Three rollers a side carry a small tracked robot on its rubber belts. We build 150 robots, so 900 rollers a year.

All widths are from the roller's middle. The belt's inside is flat, except for two rows of guide lugs, 13 to 25 mm out on each side and 14 mm high. The roller runs on the belt outside these lugs and keeps them in line. The frame's rails stand 57 mm out. The roller's axis lies 40 mm above the belt's inside.

It turns on a fixed shaft in two 6204 bearings (47 mm outside, 14 wide), which start 32 mm out. A 30 × 47 × 7 lip seal follows each bearing. It runs on a fixed dust cap, whose flange is 50 mm across and starts 54.5 mm out.

When the robot tips over a kerb, one roller on each side carries half of it, 5.8 kN with the heaviest tool (1,185 kg in all). Grit and wet mud lie on the belt all day.

The lugs give the roller its shape: a spool with two treads and a waist. The treads are 80 mm across and run from 27 to 54 mm out, so each lug row has 2 mm of side play and the rails 3. The dust caps' flanges clear the roller's ends by 0.5 mm. The waist is 50 mm across, which is 15 mm deep for lugs of 14.

It is turned from C45 bar, which can be hardened on the treads against the grit. The treads' edges are bevelled by 2 mm, so that they do not cut the belt.

Bearings and seals share one diameter, so each end has a single bore of 46.98 mm, a press fit for both. It stops at a shoulder 32 mm out, where the bore narrows to 40. The bearings sit under the treads, where the load comes in. Each takes 2.9 kN, under half its static rating. A small taper at the mouth leads the seal in. The waist keeps a 5 mm wall.

The part in build123d (millimetres):

```python
"""Track roller."""

import math
from build123d import *

T3 = 3.04
T6 = 6.35
T8 = 7.94
T10 = 9.53
T13 = 12.7
T16 = 15.88
T19 = 19.05
CLEAR = {3: 3.4, 4: 4.5, 5: 5.5, 6: 6.6, 8: 9, 10: 11, 12: 13.5, 16: 17.5}
HALF_WIDTH = 385
CABLE_ARM = (470, 50, 52)
CABLE_ARM_PIN = 15
BASE_X = 600
BASE_Y = 198
SLEEVE_RISE = 14
BELT_WIDTH = 180
TRACK_Y = HALF_WIDTH - BELT_WIDTH / 2
RAIL_GAP = 114
RAIL_IN, RAIL_OUT = TRACK_Y - RAIL_GAP / 2, TRACK_Y + RAIL_GAP / 2
INNER_RAIL = T16  # its tail alone carries the hub motor against the belt's pull
TRACK_SPACER = RAIL_IN - INNER_RAIL - BASE_Y
ROLLER_D = 80
TRACK_COVER_Y = 380
PIN_D, PIN_PLAY, BUSH_D, BUSH_FLANGE, TUBE_D = 40, 0.08, 46, 2, 60
BUSH_PRESS, BUSH_PLAY = 0.07, 0.1  # pressing takes most of the play out of the bore
BOSS_D, BOSS_SPIGOT, BOSS_RISE, SLEEVE_GRIP, SLEEVE_CAP = 66, 54, T6, 12, 4.5
END_PLAY, EYE_WIDTH = 0.5, 60
LONG_TUBE, SHORT_TUBE = 58, 50  # half their lengths
WIDE_FORK, NARROW_FORK = LONG_TUBE + BUSH_FLANGE + END_PLAY, SHORT_TUBE + BUSH_FLANGE + END_PLAY
SMALL_PIN, SMALL_RUNNING, SMALL_BOSS, SMALL_EYE = 30, 30.18, 44, 40
EYE_BUSHES = {PIN_D: ("Eye bush", BUSH_D, 68), SMALL_PIN: ("Small bush", 36, 51)}  # for each pin: its bush, the bush's seat, the outside of the eye
LEG_X = 714
BRACKET_HALF = 54
FOOT_TUBE = 52
FOOT_TUBE_D = 48
PINION_TEETH = 17
MODULE = 5
ARM_1_IN = 47.5
ARM_2_IN = WIDE_FORK
ARM_3_IN = 42
ARM_1_OUT, ARM_2_OUT, ARM_3_OUT, LINK_OUT = ARM_1_IN + T10, ARM_2_IN + T8, ARM_3_IN + T6, NARROW_FORK + T16
CLAMP_POST = 44
CLAMP_POST_D = 19
LOCK_D = 32
LOCK_SLEEVE = 46
LOCK_BORE = 25
LOCK_SEAT = 14
LOCK_PLAY = 0.25
LOCK_CONE = (24.4, 18.8)
ADAPTER_IN = 86
BELL = 36
SLIDE_PAD = (24, 5.7)
PIN_SPANS = {"Turret pin": WIDE_FORK + T19, "Arm 1 pin": ARM_1_OUT + BOSS_RISE, "Wide pin": ARM_2_OUT + BOSS_RISE, "Arm 3 pin": ARM_3_OUT + BOSS_RISE, "Link pin": LINK_OUT}
PINION_FACE = 48
PINION_HUB = 42
SPLINE = (8, 36, 40, 7)
CONE = (37, 33)  # of a pin's end, over 10 mm
LIP = EYE_WIDTH / 2 + END_PLAY


def chamfered(d, z0, z1, c=0.5):
    """A plain diameter with both ends broken; a negative c is a bore's."""
    return [(d - 2 * c, z0), (d, z0 + abs(c)), (d, z1 - abs(c)), (d - 2 * c, z1)]


def both_ends(half):
    """A profile from its upper half."""
    return [(d, -z) for d, z in half[::-1]] + half


def boss_profile(reach):
    return [(BOSS_SPIGOT - 1, -reach), (BOSS_SPIGOT, 0.5 - reach), (BOSS_SPIGOT, 0), (BOSS_D, 0), (BOSS_D, BOSS_RISE - 2), (BOSS_D - 4, BOSS_RISE)], chamfered(PIN_D, -reach, BOSS_RISE, -0.8)


def tube_profile(d, bore, z0, z1):
    return chamfered(d, z0, z1), chamfered(bore, z0, z1, -0.8)


def bush_profile(seat, bore, length):
    """Two go into each eye, and the grease enters between them."""
    return [(seat - 1, -length), (seat + BUSH_PRESS, 1.5 - length), (seat + BUSH_PRESS, -0.5), (seat - 1, 0)], chamfered(bore, -length, 0, -0.8)


def pin_profile(half):
    shoulder = half - SLEEVE_GRIP - 1
    return both_ends([(PIN_D - PIN_PLAY, shoulder - 1.5), (CONE[0] + 0.4, shoulder), (CONE[1], shoulder + 11)]), ()


def clipped_profile(half):
    """Pressed into its lugs; grooves to DIN 471."""
    d = SMALL_PIN + 0.04
    return both_ends([(d, half + 0.2), (28.6, half + 0.2), (28.6, half + 1.8), (d, half + 1.8), (d, half + 4), (d - 2, half + 5)]), ()


WHEEL_HALF, WHEEL_SEAL = 54, (30, 47, 7)  # lip seal to DIN 3760
WHEEL_BORE = both_ends([(40, 32), (46.98, 32), (46.98, WHEEL_HALF - 0.8), (48.6, WHEEL_HALF)])  # N7, for two bearings 6204 and their seals
LOCK_GRIP, LOCK_HALF, COLLET = ADAPTER_IN + T16, ADAPTER_IN - LOCK_PLAY, T16 + LOCK_SEAT - 1
TURNED = {
    "Arm 1 boss": boss_profile(ARM_1_OUT - LIP), "Arm 2 boss": boss_profile(ARM_2_OUT - LIP), "Fork boss": boss_profile(ARM_2_OUT - ARM_2_IN), "Arm 3 boss": boss_profile(ARM_3_OUT - LIP),
    "Long pivot tube": tube_profile(TUBE_D, BUSH_D, -LONG_TUBE, LONG_TUBE), "Short pivot tube": tube_profile(TUBE_D, BUSH_D, -SHORT_TUBE, SHORT_TUBE),
    "Pivot bush": ([(BUSH_D - 1, -36), (BUSH_D + BUSH_PRESS, -34.5), (BUSH_D + BUSH_PRESS, 0), (58, 0), (58, BUSH_FLANGE)], chamfered(PIN_D + BUSH_PLAY, -36, BUSH_FLANGE, -0.8)),
    "Eye bush": bush_profile(BUSH_D, PIN_D + BUSH_PLAY, EYE_WIDTH / 2 - 1.5), "Small bush": bush_profile(EYE_BUSHES[SMALL_PIN][1], SMALL_RUNNING, SMALL_EYE / 2 - 1),
    "Slide pad": (chamfered(SLIDE_PAD[0], 0, SLIDE_PAD[1], 1), ()),
    "Pin sleeve": ([(PIN_D - 0.8, -SLEEVE_GRIP), (PIN_D + 0.05, 1 - SLEEVE_GRIP), (PIN_D + 0.05, 0.5), (46, 0.5), (46, SLEEVE_CAP - 1), (44, SLEEVE_CAP)],
                   [(CONE[0], -SLEEVE_GRIP), (CONE[1] - 0.6, -0.5), (CLEAR[16], -0.5), (CLEAR[16], SLEEVE_CAP)]),
    **{name: pin_profile(half) for name, half in PIN_SPANS.items()},
    "Leg boss": tube_profile(TUBE_D, PIN_D, 0, PIN_SPANS["Wide pin"] - WIDE_FORK), "Leg cylinder boss": tube_profile(SMALL_BOSS, SMALL_PIN, 0, BRACKET_HALF - SMALL_EYE / 2 - END_PLAY),
    "Foot tube": tube_profile(FOOT_TUBE_D, EYE_BUSHES[SMALL_PIN][1], -FOOT_TUBE, FOOT_TUBE),
    "Leg cylinder pin": clipped_profile(BRACKET_HALF), "Foot pin": clipped_profile(FOOT_TUBE + END_PLAY + T10),
    "Bracket sleeve": tube_profile(38, CLEAR[16], 0, LEG_X + BRACKET_HALF + SLEEVE_RISE - BASE_X - T13),
    "Track spacer": tube_profile(44, CLEAR[12], 0, TRACK_SPACER),
    "Cover post": (chamfered(22, 0, TRACK_COVER_Y - T3 - RAIL_OUT - T8), ()), "Clamp post": (chamfered(CLAMP_POST_D, 0, CLAMP_POST), ()),
    "Track roller": (both_ends([(50, 27), (ROLLER_D - 4, 27), (ROLLER_D, 29), (ROLLER_D, WHEEL_HALF - 2), (ROLLER_D - 4, WHEEL_HALF)]), WHEEL_BORE),
    "Idler hub": (chamfered(69, -WHEEL_HALF, WHEEL_HALF, 1), WHEEL_BORE),
    "Wheel shaft": (both_ends([(25, 32), (20.01, 32), (20.01, RAIL_GAP / 2 - 1), (18, RAIL_GAP / 2)]), ()),
    "Dust cap": ([(26, 0), (WHEEL_SEAL[0], 1.5), (WHEEL_SEAL[0], 8.5), (50, 8.5), (50, 10.5), (49, 11)], chamfered(20.2, 0, 11, -0.4)),
    "Holder sleeve": (chamfered(LOCK_SLEEVE, -LOCK_HALF, LOCK_HALF),
                      both_ends([(LOCK_BORE, LOCK_HALF - LOCK_SEAT), (LOCK_D, LOCK_HALF - LOCK_SEAT), (LOCK_D, LOCK_HALF - 0.8), (LOCK_D + 1.6, LOCK_HALF)])),
    "Lock pin": (both_ends([(LOCK_CONE[0] + 0.4, LOCK_GRIP - COLLET - 2), (LOCK_CONE[1] + 0.2, LOCK_GRIP - COLLET + 27)]), ()),
    "Lock collet": ([(LOCK_D - 0.8, -COLLET), (LOCK_D + 0.05, 1 - COLLET), (LOCK_D + 0.05, 0.5), (38, 0.5), (38, SLEEVE_CAP - 1), (36, SLEEVE_CAP)],
                    [(LOCK_CONE[0], -COLLET), (LOCK_CONE[1], 28 - COLLET), (CLEAR[12], 28 - COLLET), (CLEAR[12], SLEEVE_CAP)]),
    "Slew pinion": (chamfered(MODULE * (PINION_TEETH + 2), 0, PINION_FACE), [(SPLINE[1] + 3, 0), (SPLINE[1], 1.5), (SPLINE[1], PINION_HUB), (53, PINION_HUB), (54, PINION_HUB + 0.5), (54, PINION_FACE - 0.5), (55, PINION_FACE)]),
    "Tank port": (chamfered(38, 0, 14), ()),
    "Cable arm pin": (chamfered(CABLE_ARM_PIN - 0.4, -CABLE_ARM[1] / 2, CABLE_ARM[1] / 2), ()),
    "Bell housing": ([(128, -BELL), (130, 1 - BELL), (130, -26), (146, -14), (198, -14), (200, -13), (200, -1), (198, 0)],
                     [(83.55, -BELL), (82.55, 0.5 - BELL), (82.55, -4), (130, -4), (130, -0.5), (131, 0)]),
}


def rounded(corners):
    """A polygon; a corner (x, y, r) is rounded with that radius."""
    points, runs = [Vector(c[0], c[1]) for c in corners], []
    for k, here in enumerate(points):
        radius = corners[k][2] if len(corners[k]) > 2 else 0
        back, on = (points[k - 1] - here).normalized(), (points[(k + 1) % len(points)] - here).normalized()
        half = math.radians(back.get_angle(on)) / 2
        leg = radius / math.tan(half)
        runs.append((here + back * leg, here + (back + on).normalized() * (radius / math.sin(half) - radius), here + on * leg) if radius else (here,))
    return closed(runs)


def closed(runs):
    """The face inside corners and three-point arcs that straight lines join."""
    edges = []
    for run, following in zip(runs, runs[1:] + runs[:1]):
        if len(run) == 3:
            edges.append(Edge.make_three_point_arc(*run))
        if (following[0] - run[-1]).length > 1e-6:
            edges.append(Edge.make_line(run[-1], following[0]))
    face = Face(Wire(edges))
    return face if face.normal_at().Z > 0 else -face


def turned(profile, plane=Plane.XY, mode=Mode.ADD):
    """Revolves a profile of (diameter, z) about a plane's normal."""
    revolve(plane.location * (Plane.XZ * rounded([(p[0] / 2, *p[1:]) for p in profile])), Axis(plane.origin, plane.z_dir), mode=mode)


def lathed(outside, bore=()):
    """Revolves what lies between two profiles that rise along Z."""
    turned(outside + (list(bore) or [(0, outside[0][1]), (0, outside[-1][1])])[::-1])


name = "Track roller"

with BuildPart() as part:
    lathed(*TURNED[name])

result = part.part
```
